A laboratory instrument's housing has upright corner supports between floor and roof plates, 290 mm apart. The same support serves at left and right, front and rear. We need 840 a year.

Measured from the foot, at the middle of the face that carries the front or rear plate:
- Floor and roof plates: one M4 screw each, 14 mm behind that face, reaching up to 11 mm in.
- Front or rear plate: M4 screws at heights 83 and 240 mm, on the centreline.
- Side panel: M4 screws 5 mm behind that face, at heights 10 and 280 mm, from the left or the right.
- Load: up to 300 N downward.
- Room: 20 mm wide and 30 mm deep; a pump carriage moves alongside.
- Dry indoor air, with occasional splashes.

The support has to take screws on five faces and fit either hand. I saw it from 15 x 20 mm aluminium 6061 bar, 290 mm long, and drill it in a jig. No milling is needed.

The side and face holes are tapped right through. A screw can then enter from either side, and one part serves every corner.

The end threads are 13 mm deep, for screws that reach 11. They sit 14 mm back while the side holes sit 5 mm back. The side holes at heights 10 and 280 lie within the depth of the end threads, so on one centreline they would run into each other. Offset by 9 mm, they keep 5 mm of metal between them.

Strength is no issue: 300 N on the 220 mm² left beside a cross hole is 1.4 MPa.

The part in build123d (millimetres):

```python
"""Post."""

from build123d import *

POST_W, POST_D, POST_H, POST_END_Y, POST_SIDE_Y = 15, 20, 290, 14, 5
POST_SIDE_Z, POST_FACE_Z = (10, 280), (83, 240)
PORT_D = 6.35
PORT_PITCH = 0.907
X, Y, Z = Vector(1, 0, 0), Vector(0, 1, 0), Vector(0, 0, 1)
CUT = Mode.SUBTRACT
PITCH = {2.5: 0.45, 3: 0.5, 4: 0.7, 5: 0.8, 6: 1, 8: 1.25, 10: 1.5, PORT_D: PORT_PITCH}
CORE = {2.5: 2.05, 3: 2.5, 4: 3.3, 5: 4.2, 6: 5, PORT_D: 5.5}


def facing(point, way, x_dir=None):
    return Plane(point, x_dir=x_dir, z_dir=way).location


def about(middle, width):
    return middle - width / 2, middle + width / 2


def block(x, y, z, mode=Mode.ADD):
    with Locations((x[0], y[0], z[0])):
        Box(x[1] - x[0], y[1] - y[0], z[1] - z[0], align=Align.MIN, mode=mode)


def pins(d, length, points, way, mode=Mode.ADD):
    with Locations(*[facing(p, way) for p in points]):
        Cylinder(d / 2, length, align=(Align.CENTER, Align.CENTER, Align.MIN), mode=mode)


def holes(d, depth, points, way):
    pins(d, depth, points, way, CUT)


def threads(d, depth, points, way):
    """Blind tapped holes; the tap drill goes three pitches deeper."""
    holes(d, depth, points, way)
    holes(CORE[d], depth + round(3 * PITCH[d], 1), points, way)


def make_post():
    with BuildPart() as p:
        block(about(0, POST_W), (0, POST_D), (0, POST_H))
        threads(4, 13, [(0, POST_END_Y, 0)], Z)
        threads(4, 13, [(0, POST_END_Y, POST_H)], -Z)
        holes(4, POST_W, [(-POST_W / 2, POST_SIDE_Y, z) for z in POST_SIDE_Z], X)
        holes(4, POST_D, [(0, 0, z) for z in POST_FACE_Z], Y)
    return p.part


result = make_post(*())
```
